- Earths a transformer's ring core and the semiconducting skin round its winding. Two per unit, 12,000 a year.
- Datum: ring axis, horizontal; angles from straight down.
- Core: 125 mm outside. Its case and winding have a slot at 57°, 1.8 mm wide round the ring and 10 mm along the axis.
- Foam between core and case: 1 mm thick, left open from 47° to 59° for the strap's foot.
- Skin: 139 mm outside, 0.4 mm thick, taped on over the strap.
- Earth wire: 1.6 mm, parallel to the axis, 68.5 mm below it and 38.3 mm aside, on the side away from the slot.
- A support arm on that side reaches 53.4 mm out, 51 mm below the axis. Pass outside it.
- Carries only small charging currents, but must never form a closed turn round the core.

The strap has to lie flat under a thin skin and pass a narrow slot, so it is soft copper tape, 8 x 0.25 mm. That is 2 mm² of section. It is cut from the reel and bent.

It starts with a foot of 8° on the core, about 9 mm long, for bonding. At 57° it turns straight out through the slot, then follows the ring over the top for 233°. All that way it touches the skin, just beneath the surface. It runs along the core and never round its section, and its ends stay apart, so it makes no turn.

At 70° on the far side it leaves at a tangent, drops outside the support arm, and bends in to lie on top of the wire, 2 mm past its centre, for soldering. The bends are 1 mm radius.

The part in build123d (millimetres):

```python
"""Earth strap. Z is the ring's axis, and X points straight down."""

from math import radians, sin
from build123d import *

PLATE_T = 5
FIX_Y = 60
INSERT_D = 18
INSERT_GROOVE = 9
GROOVE_W = 3
GROOVE_DEEP = 1.5
BOND_D = 1.6
BOND_R = INSERT_D / 2 - GROOVE_DEEP + BOND_D / 2
CORE_OD = 125
CUSHION_T = 1
CASE_T = 1.5
WRAP_T = 1.5
COIL_T = 3
AXIS_Z = 84
CASED = CUSHION_T + CASE_T
WRAPPED = CASED + COIL_T + WRAP_T
RING_R = CORE_OD / 2 + WRAPPED
GAP_ANGLE = 57
STRAP_W, STRAP_T, STRAP_BEND, STRAP_UNDER, STRAP_PAST = 8, 0.25, 1, 0.4, 2
STRAP_FOOT = 8
STRAP_LEAVES = 70
BOND_AT = Pos(Z=PLATE_T + INSERT_GROOVE + GROOVE_W / 2)


def strap_way():
    """The middle line of an earth strap. It stays open and lies along the core, so it is no turn."""
    on_core, on_ring = (CORE_OD + STRAP_T) / 2, RING_R - STRAP_UNDER - STRAP_T / 2
    on_wire = AXIS_Z - BOND_AT.position.Z - (BOND_D + STRAP_T) / 2
    with BuildLine() as way:
        foot = CenterArc((0, 0), on_core, GAP_ANGLE - STRAP_FOOT, STRAP_FOOT)
        hoop = CenterArc((0, 0), on_ring, GAP_ANGLE, 360 - STRAP_LEAVES - GAP_ANGLE)
        Line(foot @ 1, hoop @ 0)
        drop = PolarLine(hoop @ 1, (on_wire - (hoop @ 1).X) / sin(radians(STRAP_LEAVES)), 90 - STRAP_LEAVES)
        Line(drop @ 1, (on_wire, STRAP_PAST - FIX_Y / 2 - BOND_R))
        fillet([way.vertices().sort_by_distance(corner)[0] for corner in (foot @ 1, hoop @ 0, drop @ 1)], STRAP_BEND)
    return way.wire()


way = strap_way()
with BuildPart() as strap:
    with BuildSketch(Plane(way @ 0, (0, 0, 1), way % 0)):
        Rectangle(STRAP_W, STRAP_T)
    sweep(path=way)

result = strap.part
```
